- Job: carries one folding rotor arm of a spraying drone out from the centre frame, left or right.
- Datum: x runs outward along the arm's axis, with x = 0 at the hinge pin.
- Inner neighbour: the flat side of a 40 mm square tube. It crosses the axis at x = -323, 10 degrees off square.
- A side beam, 30 wide and 40 high, meets the face toward the craft's middle at x = -194.
- Outer neighbour: a hinge fork with a 35.6 mm square spigot from x = -108 to its shoulder at -42. It has M4 threads above and below at x = -50 and -102, 13.5 each side of the axis.
- On top: a deck with a 4 mm rivet at x = -265, and an antenna whose 7 mm cable boot enters at x = -86. Underneath: an aerial with an M6 × 0.75 stud, which screws into the tube's wall at x = -98.
- Two 5 mm leads, one 3 mm lead and two 2 mm leads run inside and leave near the inner end, through a rubber grommet made for a 20 mm hole in a 2 mm wall.
- Load: 230 N upward at x = 565.
- Outdoors, spray mist. 600 a year.

The spigot and the leads both ask for a square hollow section, so I take 40 × 40 × 2 tube in 6061-T6, with a 36 mm bore. It is sawn square at the fork and at 10 degrees at the root, and the joints to the frame are welded.

At the root the load gives 230 × 0.888 = 204 N m. Over a section modulus of about 3,600 mm³ that is 57 MPa, and the rivet hole further out sees about the same. Welded 6061 yields near 110 MPa, so 2 mm of wall is enough even if the beam gives no help.

All the upright holes run through both walls. Turned over, the same piece then serves the other side, and water can drain. The leads leave through a 20 mm hole, 34 mm from the inner end. It is cut only in the wall that faces the middle, at half height, where it takes little from the bending strength.

The model, in FreeCAD:

```python
"""Front stub."""

import math
import FreeCAD as App
import Part
from FreeCAD import Vector

CLEAR = {3: 3.4, 4: 4.5, 5: 5.5}  # clearance holes
SWEEP = 10  # side stubs lean away from the middle
FRONT_PIN_X = 340
REAR_INSET = 66  # the rear stubs are shorter, so that the folded arms lie side by side
STUB, BOX_WALL, BOX_R = 40, 2, 2  # precision square tube 40 x 40 x 2, bore 36 +-0.2
NOSE_STUB_ROOT = -208  # its open inner end, from the pivot
STUB_PORT = 34
STUB_PORT_D = 20
RIVET_HOLE = 4.1
STUB_RIVET = 58
PIN_Y = 13
FORK_SEAT = -42
FORK_SCREW_XS = (-50, -102)
FORK_SCREW_Y = 13.5
ANTENNA_X = -86
COAX_HOLE = 8
WHIP_X = -98
WHIP_D = 6


def sin(angle):
    return math.sin(math.radians(angle))


def cos(angle):
    return math.cos(math.radians(angle))


STUB_ROOT = (STUB / 2 - FRONT_PIN_X + PIN_Y * sin(SWEEP)) / cos(SWEEP)  # from the front pivot
STUB_ROOTS = {"front": STUB_ROOT, "rear": STUB_ROOT + REAR_INSET, "nose": NOSE_STUB_ROOT}


def box_tube(width, start, end, mitres):
    """A length of square or flat tube along x; a positive mitre lies further along x at +y."""
    length = end - start + 2 * STUB
    outer = Part.makeBox(length, width, STUB, Vector(start - STUB, -width / 2, -STUB / 2))
    outer = outer.makeFillet(BOX_R, [e for e in outer.Edges if e.BoundBox.XLength > length / 2])
    bore = Part.makeBox(length, width - 2 * BOX_WALL, STUB - 2 * BOX_WALL,
                        Vector(start - STUB, BOX_WALL - width / 2, BOX_WALL - STUB / 2))

    # plan view between the mitred ends, wider and taller than the tube
    lean_start, lean_end = [width * sin(mitre) / cos(mitre) for mitre in mitres]
    plan = Part.makePolygon([
        Vector(start - lean_start, -width, -STUB),
        Vector(end - lean_end, -width, -STUB),
        Vector(end + lean_end, width, -STUB),
        Vector(start + lean_start, width, -STUB),
        Vector(start - lean_start, -width, -STUB),
    ])
    return outer.cut(bore).common(Part.Face(plan).extrude(Vector(0, 0, 2 * STUB)))


def pairs(xs, y):
    return [(x, side * y) for x in xs for side in (1, -1)]


def cross_hole(x, y, diameter):
    """A cutter along z, through both walls."""
    return Part.makeCylinder(diameter / 2, 2 * STUB, Vector(x, y, -STUB))


kind = "front"

root = STUB_ROOTS[kind]
stub = box_tube(STUB, root, FORK_SEAT, (0 if kind == "nose" else -SWEEP, 0))
holes = [cross_hole(root + STUB_RIVET, 0, RIVET_HOLE)]
for x, y in pairs(FORK_SCREW_XS, FORK_SCREW_Y):
    screw = cross_hole(x, y, CLEAR[4])
    if kind == "nose":
        screw.rotate(Vector(0, 0, 0), Vector(1, 0, 0), 90)
    holes.append(screw)
if kind != "nose":
    holes.append(Part.makeCylinder(STUB_PORT_D / 2, STUB, Vector(root + STUB_PORT, 0, 0), Vector(0, 1, 0)))
if kind == "front":
    for x, size in ((ANTENNA_X, COAX_HOLE), (WHIP_X, WHIP_D)):
        holes.append(cross_hole(x, 0, size))

result = stub.cut(holes).removeSplitter()
Part.show(result)
```
